- Users bolt their grippers to this last piece of a robot arm, and change them often.
- Datum: the tool axis, at the face the gripper seats on; angles from the pin.
- Gripper side: ISO 9409-1-31.5-4-M5, which means a Ø40 h8 spigot, a Ø20 recess, four M5 on Ø31.5 from 45° and a Ø5 H7 pin hole at 0°.
- Gear side: Ø40 output, its end 11 mm behind the datum, with three M4 threads at radius 14.75, at 90°, 180° and 270°.
- A bought pin clocks the two at radius 15.75, 0°: Ø6 head in the gear, Ø5 shank 5 mm long towards the tool.
- The fixed housing, Ø69, ends 16 mm behind the datum.
- That end has a zero notch at 0°, 3 mm wide. A stepped blade, laid in it and in a like notch in the flange's rim, sets the axis to zero.
- A capped Ø8 hole in the middle of the output lets a key reach the screw on the motor's shaft; the flange leaves it open to the front.
- 19 N·m at the peak, with a 7 kg load.
- Oil mist and handling. 200 a year.

Frequent gripper changes wear threads and the pin hole, so the flange is C45 steel and not aluminium. It is turned on both faces, drilled, reamed and tapped, then blackened.

The gear's end lies 11 mm behind the tool face, and the M5 threads use all of that. A bore 1.5 mm deep at the back centres the flange on the Ø40 output. The Ø57 disc ends 3.5 mm short of the fixed housing.

The pin hole at 0° goes right through. The clocking pin fills 5 mm from behind, and the gripper's pin has 6 mm from the front. One reamed hole thus lines up both.

The three M4 heads are sunk 4.5 mm, so they end 0.5 mm below the face. At 4.5 N·m they grip 3 × 5,625 N × 0.125 × 14.75 mm = 31 N·m against 19. The counterbores leave 1 mm to the Ø20 recess, so M5 heads would leave almost no wall.

CAD program (CadQuery, mm):

```python
"""Tool flange. z = 0 lies 112 mm behind the face that the gripper seats on, which looks to -z; the pin hole lies toward +x."""

import cadquery as cq

NOSE = 112
FIT = 0.04
ZERO_NOTCH = 3
M4_CLEAR = 4.5  # ISO 273
J6_OUTPUT = (40, 34)
J6_SEAT = -67
TOOL_D, TOOL_BACK, TOOL_DISC_END, TOOL_PILOT, TOOL_RECESS = 57, -99.5, -109, 40, (20, 6)
TOOL_RING_D, TOOL_THREAD, TOOL_DOWEL = 31.5, 5, 5
TOOL_SCREWS, TOOL_SCREW_SEAT = [(0, 14.75), (-14.75, 0), (0, -14.75)], -107.5

J6_OUTPUT_Z = J6_SEAT - J6_OUTPUT[1]
TOOL_DOWEL_AT = (TOOL_RING_D / 2, 0)


def tool_section():
    r, pilot, recess, cup, c = TOOL_D / 2, (TOOL_PILOT - FIT / 2) / 2, TOOL_RECESS[0] / 2, J6_OUTPUT[0] / 2, 0.4
    return [(pilot - c, -NOSE), (pilot, c - NOSE), (pilot, TOOL_DISC_END), (r - 1.5, TOOL_DISC_END), (r, TOOL_DISC_END + 1.5), (r, TOOL_BACK - c), (r - c, TOOL_BACK),
            (cup + c, TOOL_BACK), (cup, TOOL_BACK - c), (cup, J6_OUTPUT_Z), (7, J6_OUTPUT_Z), (7, TOOL_RECESS[1] - NOSE), (recess, TOOL_RECESS[1] - NOSE), (recess, c - NOSE), (recess + c, -NOSE)]


body = cq.Workplane("XZ").polyline(tool_section()).close().revolve(360, (0, 0, 0), (0, 1, 0))

# threads, dowel and screws, from the gripper's face
body = (
    body.copyWorkplane(cq.Workplane("XY", origin=(0, 0, -NOSE)))
    .polarArray(TOOL_RING_D / 2, 45, 360, 4)
    .circle(TOOL_THREAD / 2)
    .cutThruAll()
    .pushPoints([TOOL_DOWEL_AT])
    .circle(TOOL_DOWEL / 2)
    .cutThruAll()
    .pushPoints(TOOL_SCREWS)
    .circle(M4_CLEAR / 2)
    .cutThruAll()
    .pushPoints(TOOL_SCREWS)
    .circle(7.5 / 2)
    .cutBlind(NOSE + TOOL_SCREW_SEAT)
)

# a zero mark, from its round end out through an edge
start, end = TOOL_D / 2 - 0.5, TOOL_D / 2 + 3
notch = (
    cq.Workplane("XY", origin=(0, 0, TOOL_DISC_END - 0.3))
    .center((start + end) / 2, 0)
    .slot2D(end - start + ZERO_NOTCH, ZERO_NOTCH)
    .extrude(5 + 0.3)
)

result = body.cut(notch)
```
